This block ties one folding drone arm to the frame. Datum: seam centre, x outward, z up, in mm.

- Frame plates: at z ±25, M4 clearance holes at x −76 and −46, y ±18.5.
- Side walls: seal on flanks at y ±24, x −46 to −42.
- Arm: 45 round face at x 0. Its ears, 18 apart, turn on a 6 pin at x −9, z −23; heels 7.5 from the pin must stop it 90° down.
- Pin bushes: 8 outside, 7 long, 0.9 flanges.
- Latch lever: 10.4 channel, roof at z 35, on a 4 pin at x −6, z 28. Its 8 wide spring stands at x −18, z 19.5. Its tail ends at x −23 and must stop on the block at z 23, with the lever 22° open.
- Leads: a 21 by 10.4 plug passes along x; a rubber bung, 31 by 6, then seals behind it.

Thrust is 150 N upward, 471 outboard of the hinge pin. Wet outdoor use; 800 a year.

Thrust gives 150 × 0.471 = 71 N m at the pin. It presses the arm's face on the block and pulls the pin with about 1.5 kN. I mill the block from 6061, which takes the threads directly.

- **Body:** 48 by 50 mm fills the space between plates and walls. Eight M4 threads, four from each plate, spread the moment.
- **Stub:** a 45 mm round matches the arm's face.
- **Knuckle:** 16 mm wide, so two 0.9 mm flanges leave 0.2 mm in the ears' gap. It has 2.5 mm of metal round the bushes. Beside it, faces at z −15.5 stop the heels.
- **Lever lug:** 10 mm wide, in the 10.4 mm channel.
- **Lead bore:** 30 mm squeezes the bung by 1 mm; a 26 mm shoulder behind it still passes the plug. The bore sits 2 mm high to leave metal over the knuckle.
- **Lightening:** an inner pocket and side windows leave the screw columns. The windows end at x −52, inside the sealed walls.

The part in build123d (millimetres):

```python
"""Hinge block."""

import math
from build123d import *

PITCH = {2.5: 0.45, 3: 0.5, 4: 0.7, 5: 0.8, 6: 1}  # ISO coarse threads
R_SMALL, R_LARGE = 3.2, 5.2  # inside corners of milled pieces
PLATE_GAP = 50
SLEEVE_D = 45
SLEEVE_L = 58
BLOCK_IN, BLOCK_OUT, BLOCK_W = -82, -26, 48
BLOCK_SCREWS = [(x, y) for x in (-76, -46) for y in (-18.5, 18.5)]
BLOCK_WINDOW, BLOCK_POCKET, BLOCK_WAIST = (18, 40), (27, 44, 48), (43, 22)  # all inside the sealed bay
BLOCK_BORE, BLOCK_BORE_Z = 30, 2  # raised, to leave the knuckle its root
GRIP_X = -32
PLUG_WAY = 26
PIVOT = (-9, -23)
KNUCKLE_R = 6.5
KNUCKLE_W = 16
HEEL = 7.5
BUSH_D = 8
RIB_Z, LUG_W, LUG_R = 23, 10, 5
LATCH_Z = 28
LATCH_PIVOT_X = -6
LATCH_PIN_D = 4
LEVER_TOP = 37
LEVER_REST = 34.7
SPRING_X, SPRING_ZS, SPRING_SEAT = -18, (19.5, 35.8), 8.5  # the spring under the tail shuts the lever
UP = (Align.CENTER, Align.CENTER, Align.MIN)
X, Y, Z = Vector(1, 0, 0), Vector(0, 1, 0), Vector(0, 0, 1)


def aim(point, way):
    """A place at point whose z runs along way."""
    return Plane(origin=Vector(point), z_dir=way).location


def polar(r, angle):
    return r * math.cos(math.radians(angle)), r * math.sin(math.radians(angle))


def holes(spots, way, d, depth):
    with Locations(*[aim(spot, way) for spot in spots]):
        Cylinder(d / 2, depth, align=UP, mode=Mode.SUBTRACT)


def tapped(spots, way, d, depth):
    """Blind threads, drilled three pitches deeper."""
    holes(spots, way, d, depth)
    holes(spots, way, d - PITCH[d], depth + 3 * PITCH[d])


def block(xs, ys, zs, mode=Mode.ADD):
    with Locations((sum(xs) / 2, sum(ys) / 2, sum(zs) / 2)):
        Box(abs(xs[1] - xs[0]), abs(ys[1] - ys[0]), abs(zs[1] - zs[0]), mode=mode)


def outline(*corners):
    """A face through corners (u, v) or (u, v, radius)."""
    with BuildSketch() as face:
        Polygon(*[c[:2] for c in corners], align=None)
        for u, v, radius in (c for c in corners if len(c) == 3):
            fillet(face.vertices().sort_by_distance((u, v, 0))[0], radius)
    return face.sketch if face.face().normal_at().Z > 0 else Sketch([-face.face()])


def along_x(face, start, end, mode=Mode.ADD):
    """Extrudes a (y, z) face."""
    extrude(Plane.YZ.offset(start) * face, end - start, dir=X, mode=mode)


def across(face, width, mode=Mode.ADD):
    """Extrudes an (x, z) face evenly about y = 0."""
    extrude(Plane.XZ * face, width / 2, both=True, mode=mode)


def ribbed_round(d, *ribs):
    """A circle with ribs (width, reach along z, root radius)."""
    with BuildSketch() as face:
        with Locations(Rot(0, 0, 90)):
            Circle(d / 2)
        for width, reach, _ in ribs:
            with Locations((0, reach / 2)):
                Rectangle(width, abs(reach))
        for width, reach, radius in ribs:
            fillet([v for v in face.vertices() if abs(abs(v.X) - width / 2) < 0.01 and 0 < v.Y / reach < 0.99], radius)
    return face.sketch


def trim_lug_flanks():
    for side in (-1, 1):
        block((BLOCK_OUT, SLEEVE_L), (side * LUG_W / 2, side * SLEEVE_D), (RIB_Z, 40), Mode.SUBTRACT)


(px, pz), low, top, lx = PIVOT, PIVOT[1] - KNUCKLE_R, LEVER_REST, LATCH_PIVOT_X
with BuildPart() as part:
    along_x(ribbed_round(SLEEVE_D, (LUG_W, top, R_LARGE), (KNUCKLE_W, low, R_LARGE)), BLOCK_OUT, 0)
    with BuildSketch(mode=Mode.PRIVATE) as side:
        gusset, nose = [tuple(Vector(PIVOT) + Vector(polar(KNUCKLE_R, a)))[:2] for a in (255, 315)]
        add(outline((BLOCK_OUT, -PLATE_GAP / 2), gusset, PIVOT, nose, (0, pz), (0, top, 0.5), (lx - LUG_R, top, LUG_R),
                    (lx - LUG_R, RIB_Z, R_SMALL), (BLOCK_OUT + 4, RIB_Z, R_SMALL), (BLOCK_OUT, PLATE_GAP / 2)))
        with Locations(PIVOT):
            Circle(KNUCKLE_R)
    across(side.sketch, BLOCK_W, Mode.INTERSECT)
    trim_lug_flanks()
    relief = outline((BLOCK_OUT, low), (1, low), (1, pz + HEEL), (BLOCK_OUT, pz + HEEL, R_SMALL))
    for s in (-1, 1):  # room for the arm's ears; their heels stop on this face
        extrude(Plane.XZ.offset(s * KNUCKLE_W / 2) * relief, BLOCK_W, dir=-s * Y, mode=Mode.SUBTRACT)
    block((BLOCK_IN, BLOCK_OUT), (-BLOCK_W / 2, BLOCK_W / 2), (-PLATE_GAP / 2, PLATE_GAP / 2))
    holes([(0, 0, BLOCK_BORE_Z)], -X, BLOCK_BORE, -GRIP_X)
    holes([(0, 0, BLOCK_BORE_Z)], -X, PLUG_WAY, -BLOCK_IN)
    with BuildSketch(Plane.YZ.offset(BLOCK_IN)):
        RectangleRounded(*BLOCK_POCKET[:2], R_LARGE + 2)
        RectangleRounded(*BLOCK_WAIST, R_LARGE + 2)
    extrude(amount=BLOCK_POCKET[2], mode=Mode.SUBTRACT)
    with BuildSketch(Plane.XZ):
        with Locations(((BLOCK_SCREWS[0][0] + BLOCK_SCREWS[2][0]) / 2, 0)):
            RectangleRounded(*BLOCK_WINDOW, R_LARGE)
    extrude(amount=BLOCK_W, both=True, mode=Mode.SUBTRACT)
    holes([(px, -BLOCK_W, pz)], Y, BUSH_D, 2 * BLOCK_W)
    holes([(lx, -BLOCK_W, LATCH_Z)], Y, LATCH_PIN_D, 2 * BLOCK_W)
    holes([(SPRING_X, 0, SPRING_ZS[0])], Z, SPRING_SEAT, LEVER_TOP)
    for s in (-1, 1):
        tapped([(x, y, s * PLATE_GAP / 2) for x, y in BLOCK_SCREWS], -s * Z, 4, 9)

result = part.part
```
